The magnet of a spring-applied holding brake: it houses coil and springs, and pulls an armature across 0.2 mm. Depths are from its pole face.

- It sits on a bearing boss of 73 diameter, with its back on the housing floor at 22. Four M5 screws enter from behind, on a 132.5 circle at 30, 150, 210 and 330 degrees.
- Six M5 screws enter the pole face on the same circle, at 0, 60, 120 degrees and so on. They hold spacers of 9 diameter.
- Taped coil: 95.4 inside, 122.6 outside, 15.6 long. Potting resin covers it. Its leads leave at the top (90 degrees) in a 6 mm sleeve, at 10.
- Sixteen springs, 7.6 outside and 17.2 long when fitted, push the armature with 1600 N; the coil must beat them.
- The housing leaves 144 diameter at its floor.
- 4,000 a year.

The body carries the magnetic flux, so it is mild steel, turned from thick tube. That wastes less than solid bar would.

The bore of 73.25 centres it on the boss. The coil groove runs from 95 to 123 and is 16.5 deep, which leaves 0.2 beside the coil and 0.9 over it for tape play and resin. The floor behind it is 5.5 thick. Where flux enters that floor the section is π x 95 x 5.5 = 1640 mm², the tightest spot of its path.

Sixteen spring pockets, 8 wide and 17 deep, lie on an 84 circle, midway between bore and groove, with about 1.4 of wall on either side. With a 0.2 gap the springs are then 17.2 long.

The outside is 142, so the outer pole is 9.5 wide and holds both sets of M5 threads. A 6 mm hole leads from the groove to the rim for the sleeve.

The part in FreeCAD (millimetres):

```python
"""Brake body."""

import math
import FreeCAD as App
import Part
from FreeCAD import Vector

LEAD_IN = 0.5
BOSS_D = 73
BRAKE_D = 142
BRAKE_BORE = BOSS_D + 0.25
BRAKE_L = 22
GROOVE_ID, GROOVE_OD, GROOVE_DEEP = 95, 123, 16.5
BRAKE_PCD = 132.5
SPACERS = 6
BRAKE_MOUNT_ANGLES = (30, 150, 210, 330)
SPRINGS = 16
SPRING_PCD = 84
SPRING_POCKET = 8
SPRING_DEEP = 17
OUTLET_D = 6
OUTLET_AT = 10
BRAKE_THREAD = (5, 13, 15.5)
TAP_DRILL = {3: 2.5, 4: 3.3, 5: 4.2, 10: 8.5, 12: 10.2}


def polar(r, angle):
    return r * math.cos(math.radians(angle)), r * math.sin(math.radians(angle))


def circle_of(pcd, count, start=0):
    return [polar(pcd / 2, start + 360 * k / count) for k in range(count)]


SPACER_SPOTS = circle_of(BRAKE_PCD, SPACERS)
SPRING_SPOTS = circle_of(SPRING_PCD, SPRINGS, 15)
BRAKE_MOUNTS = [polar(BRAKE_PCD / 2, angle) for angle in BRAKE_MOUNT_ANGLES]


def revolved(points):
    """A half section of (radius, z) points, revolved about z."""
    corners = [Vector(r, 0, z) for r, z in points]
    section = Part.Face(Part.makePolygon(corners + corners[:1]))
    return section.revolve(Vector(0, 0, 0), Vector(0, 0, 1), 360)


def blind_hole(d, depth, thread=0, thread_depth=0):
    """A drilled hole down from z = 0 with a 140 degree point; its thread is drawn at the major diameter."""
    mouth = [(thread / 2, 0), (thread / 2, -thread_depth), (d / 2, -thread_depth)] if thread else [(d / 2, 0)]
    return revolved([(0, 0), *mouth, (d / 2, -depth), (0, -depth - d / 2 * math.tan(math.radians(20)))])


def tapped(size, thread_depth, depth):
    return blind_hole(TAP_DRILL[size], depth, size, thread_depth)


def outlet(d):
    """The way of the coil's leads, from the groove to the rim."""
    return Part.makeCylinder(d / 2, (BRAKE_D - GROOVE_OD) / 2 + 2, Vector(0, GROOVE_OD / 2 - 1, OUTLET_AT), Vector(0, 1, 0))


body = revolved([(BRAKE_BORE / 2, 0), (GROOVE_ID / 2, 0), (GROOVE_ID / 2, GROOVE_DEEP), (GROOVE_OD / 2, GROOVE_DEEP), (GROOVE_OD / 2, 0), (BRAKE_D / 2, 0), (BRAKE_D / 2, BRAKE_L - LEAD_IN),
                 (BRAKE_D / 2 - LEAD_IN, BRAKE_L), (BRAKE_BORE / 2 + 2 * LEAD_IN, BRAKE_L), (BRAKE_BORE / 2, BRAKE_L - 2 * LEAD_IN)])

cuts = [Part.makeCylinder(SPRING_POCKET / 2, SPRING_DEEP, Vector(x, y, 0)) for x, y in SPRING_SPOTS]

hole = tapped(*BRAKE_THREAD)
upward = App.Rotation(Vector(1, 0, 0), 180)
cuts += [hole.transformed(App.Placement(Vector(x, y, 0), upward).toMatrix()) for x, y in SPACER_SPOTS]
cuts += [hole.translated(Vector(x, y, BRAKE_L)) for x, y in BRAKE_MOUNTS]
cuts.append(outlet(OUTLET_D))

result = body.cut(cuts)
Part.show(result)
```
